Under each arm of a small quadcopter the leads and the motor's tail lie open. This piece closes them in and is what the aircraft lands on. Heights are from the ground; lengths run from the arm's fold axis toward the motor, in mm.

- Arm: underside z 9.6, a channel with 0.8 walls, 4.4 wide outside at the axis and 8 at the motor. It ends in a pod round the motor, 4.5 in radius at the underside.
- Catch on the arm: on the motor's far side, 5.35 from the motor's axis, up to 2.4 wide, upper face z 15.8.
- Motor: 6 across, axis at 17.5, base z 4.4. It must not drop out. Cooling air comes down round it and has to get away.
- Leads: two of 0.5 leave the base and turn up on the fold side.
- Body: a seat at z 9.55 reaches 5.5 from the fold axis; a lug beside it reaches 5.9.
- Landing knock: 10 N upward.
- 800,000 a year, fitted to the arm by hand from below without tools, before the arm is set on the body.

Fitting without tools means a snap, and a snap wants a tough plastic: PA6, injection moulded with walls of about 0.8 mm.

A loop rises past the motor and springs over the catch. Its legs are 0.9 mm thick, but they follow the pod's curve and so stand 1.3 mm deep in the direction they bend. They are 6.4 mm long up to the bar, and must give 0.7 mm: 1.5 x 1.3 x 0.7 / 6.4² = 3.3 %, which nylon takes for a rare fitting; even dry it stands about 4 %. At the other end a tongue, 2.8 mm wide, lies over the body's seat, so the root cannot drop. The strip between them stops 6.1 mm from the fold axis, clear of the lug.

The cup round the motor has a ledge 0.2 mm below its base to keep it in. A chase on the fold side takes the leads up, and a window on each side lets the air out. A small round foot under the cup reaches the ground; a landing knock passes up through the cup's rim into the arm.

CAD program (build123d, mm):

```python
"""Arm cover."""

import functools
import math
from build123d import *

REACH = 17.5  # fold axis to rotor axis
DRAFT = 1
ARM_WALL = 0.8  # arms and their covers
PLAY = 0.1  # a side, between mouldings
LEAD_IN = 0.3
CORNER_R = 0.4  # inside corners
LUG_R = 5.9
ARM_Z = 9.6
BEAM_ROOT, BEAM_TIP = 2.2, 4  # half widths at the fold axis and at the rotor axis
POD_R = 4.5
CATCH_Z = 15.8
LOOP_IN, LOOP_OUT, LOOP_ARC, LOOP_WINDOW, LOOP_BAR = 4.6, 5.5, 60, 32, 1.5
CHASE_W, CHASE_R = 2, 4.3  # the leads' way up beside the can
CUP_R, CUP_Z, CUP_FOOT_R, FOOT_R = 3.85, 1.3, 3.1, 1.1
CUP_RIM, CUP_WINDOW = 1.2, 4.2  # a window on each side lets the air out
GUSSET_H = 4
TONGUE_W, TONGUE_ENDS = 2.8, (4, 9)  # holds the cover's root on the seat
COVER_TOP = ARM_Z
MOTOR_D, MOTOR_L, MOTOR_Z = 6, 15, 19.4  # z of its front face
MOTOR_REAR = MOTOR_Z - MOTOR_L
ON = (Align.CENTER, Align.CENTER, Align.MIN)


def lean(height):
    return height * math.tan(math.radians(DRAFT))


def polar(radius, angle):
    return radius * math.cos(math.radians(angle)), radius * math.sin(math.radians(angle))


def turned(profile, start=0, end=360):
    """A profile of (radius, z) revolved about z between two angles."""
    with BuildPart() as ring:
        with BuildSketch(Plane((0, 0, 0), x_dir=(*polar(1, start), 0), z_dir=(*polar(1, start - 90), 0))):
            Polygon(*profile, align=None)
        revolve(axis=Axis.Z, revolution_arc=end - start)
    return ring.part


def prism(outline, z0, z1, taper=DRAFT, inset=0):
    """An outline at z0, less an inset, extruded and drafted narrower toward z1."""
    way = (0, 0, math.copysign(1, z1 - z0))
    with BuildPart() as solid:
        with BuildSketch(Plane.XY.offset(z0)):
            Polygon(*outline, align=None)
            if inset:
                offset(amount=-inset, kind=Kind.INTERSECTION)
        extrude(amount=abs(z1 - z0), dir=way)
        if taper:
            draft(solid.faces().filter_by(Axis.Z, reverse=True), Plane((0, 0, z0), z_dir=way), taper)
    return solid.part


def block(x0, x1, y0, y1, z0, z1, taper=DRAFT):
    (left, right), (front, rear) = sorted((x0, x1)), sorted((y0, y1))
    return prism([(left, front), (right, front), (right, rear), (left, rear)], z0, z1, taper)


def rounded(solid, end):
    """The edges round its lowest (0) or highest (-1) face, filleted."""
    with BuildPart() as part:
        add(solid)
        fillet(part.faces().sort_by(Axis.Z)[end].edges(), CORNER_R)
    return part.part


def beam(inset, z0, z1, taper=DRAFT):
    """An arm's tapering beam between the two axes, drafted narrower from z0 to z1."""
    root, tip = BEAM_ROOT - inset, BEAM_TIP - inset
    return prism([(0, -root), (REACH, -tip), (REACH, tip), (0, root)], z0, z1, taper)


def cup_room():
    """A ledge just under the motor keeps it in the pod; the leads turn under it and rise in the chase; both sides are open to the air."""
    bore_r, floor, ledge, rim = MOTOR_D / 2 + PLAY / 2, CUP_Z + ARM_WALL, MOTOR_REAR - 2 * PLAY, COVER_TOP - CUP_RIM
    with BuildPart() as windows:
        add(turned([(0, floor), (CUP_R - 2 * lean(rim - floor) + PLAY, floor), (CUP_R + PLAY / 2, rim), (CUP_R + PLAY / 2 + lean(CUP_RIM), COVER_TOP), (0, COVER_TOP)]))
        add(block(-CUP_WINDOW / 2, CUP_WINDOW / 2, -POD_R, POD_R, COVER_TOP, floor), mode=Mode.INTERSECT)
    with BuildPart() as room:
        add(turned([(0, floor), (CUP_FOOT_R - 0.6, floor), (bore_r - 0.5, ledge), (bore_r, ledge), (bore_r + lean(COVER_TOP - ledge), COVER_TOP - LEAD_IN), (bore_r + LEAD_IN, COVER_TOP), (0, COVER_TOP)]))
        add(rounded(block(-CHASE_R, 0, -CHASE_W / 2, CHASE_W / 2, COVER_TOP, floor), 0))
        add(windows.part)
    return room.part


def snap_loop():
    """The loop at the pod's tip and its gussets, before the window is cut."""
    top = CATCH_Z + LOOP_BAR
    thin = 0.6 * lean(top - COVER_TOP)
    return turned([(CUP_R - 0.5, COVER_TOP - GUSSET_H), (LOOP_OUT, COVER_TOP - ARM_WALL), (LOOP_OUT, COVER_TOP), (LOOP_OUT - thin, top), (LOOP_IN + LEAD_IN, top),
                   (LOOP_IN + thin, top - 2 * LEAD_IN), (LOOP_IN, COVER_TOP), (CUP_R - 0.5, COVER_TOP)], -LOOP_ARC / 2, LOOP_ARC / 2)


@functools.cache
def make_arm_cover():
    strip, bar, rim, knee = COVER_TOP - ARM_WALL, CATCH_Z + 2 * PLAY, COVER_TOP - CUP_RIM, MOTOR_REAR - ARM_WALL
    with BuildPart() as cup:
        add(snap_loop())
        add(turned([(1, 0), (LOOP_OUT + 1, 0), (LOOP_OUT + 1, bar), (1, bar)], -LOOP_WINDOW / 2, LOOP_WINDOW / 2), mode=Mode.SUBTRACT)
        add(turned([(0, 0), (FOOT_R - LEAD_IN, 0), (FOOT_R, LEAD_IN), (FOOT_R + PLAY, CUP_Z), (CUP_FOOT_R, CUP_Z), (CUP_R - 2 * lean(rim - knee), knee), (CUP_R, rim),
                    (POD_R - lean(CUP_RIM), rim), (POD_R, COVER_TOP), (0, COVER_TOP)]))
        add(rounded(block(-CHASE_R - ARM_WALL, 0, -CHASE_W / 2 - ARM_WALL, CHASE_W / 2 + ARM_WALL, COVER_TOP, CUP_Z), 0))
    with BuildPart() as cover:
        add(rounded(beam(0, COVER_TOP, strip), 0))
        Cylinder(LUG_R + 2 * PLAY, COVER_TOP, align=ON, mode=Mode.SUBTRACT)
        add(block(*TONGUE_ENDS, -TONGUE_W / 2, TONGUE_W / 2, COVER_TOP, COVER_TOP + ARM_WALL, 8))
        with Locations((REACH, 0)):
            add(cup.part)
            add(cup_room(), mode=Mode.SUBTRACT)
    return cover.part


result = make_arm_cover()
```
